Inside each large joint of a robot arm, a cable bundle 4.5 mm thick leaves a rotating tube and goes to plugs on a fixed circuit board. As the joint turns by up to 175° each way, the bundle twists. We need a fixed part that holds the bundle, so that neither twist nor a 10 N pull reaches the plugs.

Datum is the joint's axis. Three posts with M2.5 threads stand on a 60 mm circle at 90°, 210° and 330°, 12 mm behind the board. The tube, Ø17, turns on the axis and ends level with the rear of your part; its edge guard is Ø19. Plugs sit at 29 mm radius, at 30°, 125°, 232° and 270°, and their leads must come straight out past your part.

An earth terminal goes under one of the post screws. The space is dry and closed. Yearly need: 600.

The leads have to pass between the three posts, so a full disc is out. What remains is a ring round the tube with an arm to each post, cut flat by laser from 1.5 mm sheet.

The ring's hole is Ø21, which clears the turning tube by 2 mm and the edge guard by 1 mm. The arms are 7 mm wide. At their ends 2.9 mm holes take the M2.5 screws, and the nearest plug is 22° away from an arm. Each arm has a 3 mm hole at 16.5 mm radius for a cable tie, close to where the bundle leaves the tube.

If one arm takes the whole 10 N, it bends with 10 × 13.5 = 135 N mm at its post hole. The section left there is 4.1 × 1.5 mm, so the stress is 88 MPa, which 5052-H32 bears. The sheet stays bare, so the earth terminal makes contact.

The model, in CadQuery:

```python
"""Large cable plate."""

import math
import cadquery as cq

CLEAR = {2.5: 2.9, 3: 3.4, 4: 4.5, 5: 5.5, 6: 6.6, 8: 9}
LARGE = {"tube": 17, "posts": 60}
POSTS = 90
POST_M = 2.5
CABLE_PLATE_T = 1.5
TIE_HOLE = 3


def sin(angle):
    return math.sin(math.radians(angle))


def cos(angle):
    return math.cos(math.radians(angle))


def polar(r, angle):
    return r * cos(angle), r * sin(angle)


def bolt_circle(pcd, count, start=0):
    return [polar(pcd / 2, start + 360 * k / count) for k in range(count)]


def post_holes(r):
    return bolt_circle(r["posts"], 3, POSTS)


def make_cable_plate(r):
    """The harness is tied to it, so that its twist stays off the plugs."""
    plate = cq.Workplane("XY").circle(r["tube"] / 2 + 6).extrude(CABLE_PLATE_T)
    for angle in (POSTS, POSTS + 120, POSTS + 240):
        arm = (
            cq.Workplane("XY")
            .moveTo(*polar(r["posts"] / 4, angle))
            .slot2D(r["posts"] / 2 + 7, 7, angle)
            .extrude(CABLE_PLATE_T)
        )
        plate = plate.union(arm)
    holes = (
        cq.Workplane("XY")
        .circle(r["tube"] / 2 + 2)
        .pushPoints(post_holes(r))
        .circle(CLEAR[POST_M] / 2)
        .pushPoints(bolt_circle(r["tube"] + 16, 3, POSTS))
        .circle(TIE_HOLE / 2)
        .extrude(CABLE_PLATE_T)
    )
    return plate.cut(holes)


result = make_cable_plate(LARGE)
```
